- A servo motor's rotor core, 90 mm long, is built from this one sheet: 1,800,000 a year
- Shaft: ground seat 30.06 mm; a straight key 8 mm wide, its top 18 mm from the axis
- Magnets: eight round the core, in four rows along it; each is 18 mm wide and 3 mm thick with a flat back, its crown on a radius of 29 mm
- To reduce cogging, the two middle rows must stand 7.5° from the outer two, with the same sheet and key
- Duty: up to 6,000 rpm and 24 N m; inertia counts, and the core should be in balance as stacked
- The press shop's dies free one piece a stroke

The flux in a magnet rotor's core hardly changes, so 0.5 mm M400-50A will do. A progressive die blanks the sheet from its own strip.

The poles stand 3.75° off the keyway. Turned face down, the same sheet puts them 3.75° off the other way, which gives the 7.5° between rows.

Eight pockets, 18.2 mm wide, have flats 26 mm from the axis. Their edges stop the magnets from sliding sideways. The outside is 56.6 mm.

Six windows of 6 x 10 mm, in opposite pairs, take about 0.0001 kg m² off the core and leave 2.5 mm of steel on either side. A 2 mm hole opposite the keyway balances the room left over the key.

A punched bore scatters by more than the press fit allows. It is therefore pierced at 29.8 mm and shaved to 30 H7, so every sheet grips the shaft.

The model, in build123d:

```python
"""Rotor lamination. Its poles stand half the skew off its keyway, so that a row which lies face down is skewed the other way. The windows are in opposite pairs."""

import math
from build123d import *

POLES = 8
SKEW = 7.5
CORE_SHEET_T = 0.5
CORE_BORE, CORE_D, CORE_FLAT = 30, 56.6, 26  # the bore is shaved to H7, for its press fit on the ground shaft
LIGHT_CIRCLE, LIGHT_L, LIGHT_W, LIGHT_R = 41, 6, 10, 2
TRIM_HOLE, TRIM_R = 2, 17.5  # opposite the keyway, it balances the room over the key
MAGNET_W = 18
MAGNET_PLAY = 0.2
KEY_W = 8
KEY_HUB_DEPTH = 3.3


def around(radius, angle, z=0):
    return (radius * math.cos(math.radians(angle)), radius * math.sin(math.radians(angle)), z)


POCKET_W, KEYWAY_W = MAGNET_W + MAGNET_PLAY, KEY_W + 0.05
KEYWAY_TOP = CORE_BORE / 2 + KEY_HUB_DEPTH
POLE_ANGLES = [SKEW / 2 + 360 / POLES * k for k in range(POLES)]
LIGHT_ANGLES = [angle for k, angle in enumerate(POLE_ANGLES) if k % (POLES // 2)]

with BuildPart() as sheet:
    with BuildSketch():
        Circle(CORE_D / 2)
        Circle(CORE_BORE / 2, mode=Mode.SUBTRACT)
        with PolarLocations(CORE_FLAT + 2, POLES, POLE_ANGLES[0]):
            Rectangle(4, POCKET_W, mode=Mode.SUBTRACT)
        with Locations(*[Location(around(LIGHT_CIRCLE / 2, angle), angle) for angle in LIGHT_ANGLES]):
            RectangleRounded(LIGHT_L, LIGHT_W, LIGHT_R, mode=Mode.SUBTRACT)
        with Locations((KEYWAY_TOP - 3, 0)):
            RectangleRounded(6, KEYWAY_W, 0.25, mode=Mode.SUBTRACT)
        with Locations((-TRIM_R, 0)):
            Circle(TRIM_HOLE / 2, mode=Mode.SUBTRACT)
    extrude(amount=CORE_SHEET_T)

result = sheet.part
```
